- Job: upright cross pin of a rover's bevel differential. It carries two gears, and turns ±20° with the upper one so that a sensor above can read the angle.
- Datum: the gears' common apex; heights in mm, up positive.
- Gears: bore 20, between +21 and +30 and between -21 and -30. Behind each lies a washer, 20 x 28 x 1, chosen in steps of 0.1 to set the backlash. The upper gear is fixed to the pin with retaining compound. The lower gear turns up to 40° against the pin.
- Upper bush: bore 20, from 52 to 77, its flange of 32 underneath. It also holds the pin in height.
- Foot bush: bore 12, from -42 to -35. Nothing may stand out below -42.
- A magnet holder sits on the top end at 82, with a spigot 5.96 across and 5 long.
- Load: the gears push with 8.1 kN each, 24.7 mm above and below the apex, horizontally and in opposite directions, and with 2.1 kN each along the pin, away from the apex.
- Greased, indoors. Two a year.

The two gear forces form a couple of 400 N m, which the bushes take with 3.9 kN each. Bending is worst at the upper gear: 3.9 kN × 40 mm = 155 N m, or about 200 MPa on the 20 mm diameter and nominally much the same in the groove beside it. I turn the pin from 42CrMo4 bar that comes quenched and tempered, so it needs no hardening afterwards. It yields at 750 MPa, so a single full load is safe. Under repeated load the groove's sharp corners make the stress count about three times, 600 MPa, and the steel bears some 500 MPa in endless reversals: the pin is good for occasional full loads, but not for endless ones both ways.

A collar of 28 mm runs from 31 to 52. Its lower face backs the upper gear's washer and its upper face meets the bush's flange. Circlips in four grooves with a root of 19 hold the gears on the pin and the pin in its upper bush, so all pieces slide on from the ends. With washers of 1, the clips leave 0.2 mm of play at the upper gear, and 0.3 mm at the lower gear and at the bush, where the 0.1 mm that a clip can shift in its groove comes on top. The lowest one takes the lower gear's thrust of 2.1 kN, with 71 MPa on the wall of its groove. The upper gear needs its play only for the choice of washer: without it, a washer of 1.1 would keep the clip out of its groove by 0.1, and one of 1.2 by 0.2. So that groove runs from 19.6 to 20.9, and washers up to 1.2 fit, as at the lower gear. The upper gear is held against its washer while the retaining compound sets.

The foot steps down to 11.96 and ends at -41.5. The top has a 6 mm hole, 5.5 deep, for the magnet holder. The running diameters are 0.04 under their bores.

The part in CadQuery (millimetres):

```python
"""Idler shaft. The differential's cross pin, borne at both ends; it turns with the upper idler, for the angle sensor."""

import cadquery as cq

FIT = 0.04
LEAD = 0.5  # lead-in chamfer of pilots and seats
CIRCLIP_ROOT, CIRCLIP_T, CIRCLIP_GROOVE = 19, 1.2, 1.3  # DIN 471, for the 20 mm shaft
BOX_FOOT = -36
BOX_T = 6
GEAR_BORE, GEAR_FRONT, GEAR_BACK = 20, 21, 30
THRUST_D = 28
THRUST_T = 1
IDLER_PLAY = 0.2  # at the bush, and at both gears, where it leaves room for washers up to 1.2; at bush and lower gear the clip's 0.1 in its groove comes on top
BUSH_L = 25
IDLER_COLLAR = 52
FOOT_D = 12
FOOT_FLANGE_T = 1
IDLER_CLIP = IDLER_COLLAR + BUSH_L + IDLER_PLAY
IDLER_END = 82
HOLDER_SPIGOT = 6
HOLDER_SPIGOT_L = 5

IDLER_R, FOOT_R = (GEAR_BORE - FIT) / 2, (FOOT_D - FIT) / 2
IDLER_TIP, FOOT_SHOULDER = BOX_FOOT - BOX_T + LEAD, BOX_FOOT + FOOT_FLANGE_T + LEAD
IDLER_SHOULDER, HOLDER_FLOOR = GEAR_BACK + THRUST_T, IDLER_END - HOLDER_SPIGOT_L - 0.5


def groove(z):
    """A circlip's groove from z up, as points of a section that runs upward."""
    root, top = CIRCLIP_ROOT / 2, z + CIRCLIP_GROOVE
    return [(IDLER_R, z), (root, z), (root, top), (IDLER_R, top)]


IDLER_SHAFT_SECTION = [
    (0, IDLER_TIP),
    (FOOT_R - LEAD, IDLER_TIP),
    (FOOT_R, IDLER_TIP + LEAD),
    (FOOT_R, FOOT_SHOULDER),
    (IDLER_R - LEAD, FOOT_SHOULDER),
    (IDLER_R, FOOT_SHOULDER + LEAD),
    *groove(-IDLER_SHOULDER - CIRCLIP_T),
    *groove(IDLER_PLAY - GEAR_FRONT),
    *groove(GEAR_FRONT - IDLER_PLAY - CIRCLIP_T),
    (IDLER_R, IDLER_SHOULDER),
    (THRUST_D / 2, IDLER_SHOULDER),
    (THRUST_D / 2, IDLER_COLLAR),
    (IDLER_R, IDLER_COLLAR),
    *groove(IDLER_CLIP),
    (IDLER_R, IDLER_END - LEAD),
    (IDLER_R - LEAD, IDLER_END),
    (HOLDER_SPIGOT / 2, IDLER_END),
    (HOLDER_SPIGOT / 2, HOLDER_FLOOR),
    (0, HOLDER_FLOOR),
]

result = cq.Workplane("XZ").polyline(IDLER_SHAFT_SECTION).close().revolve(360, (0, 0, 0), (0, 1, 0))
```
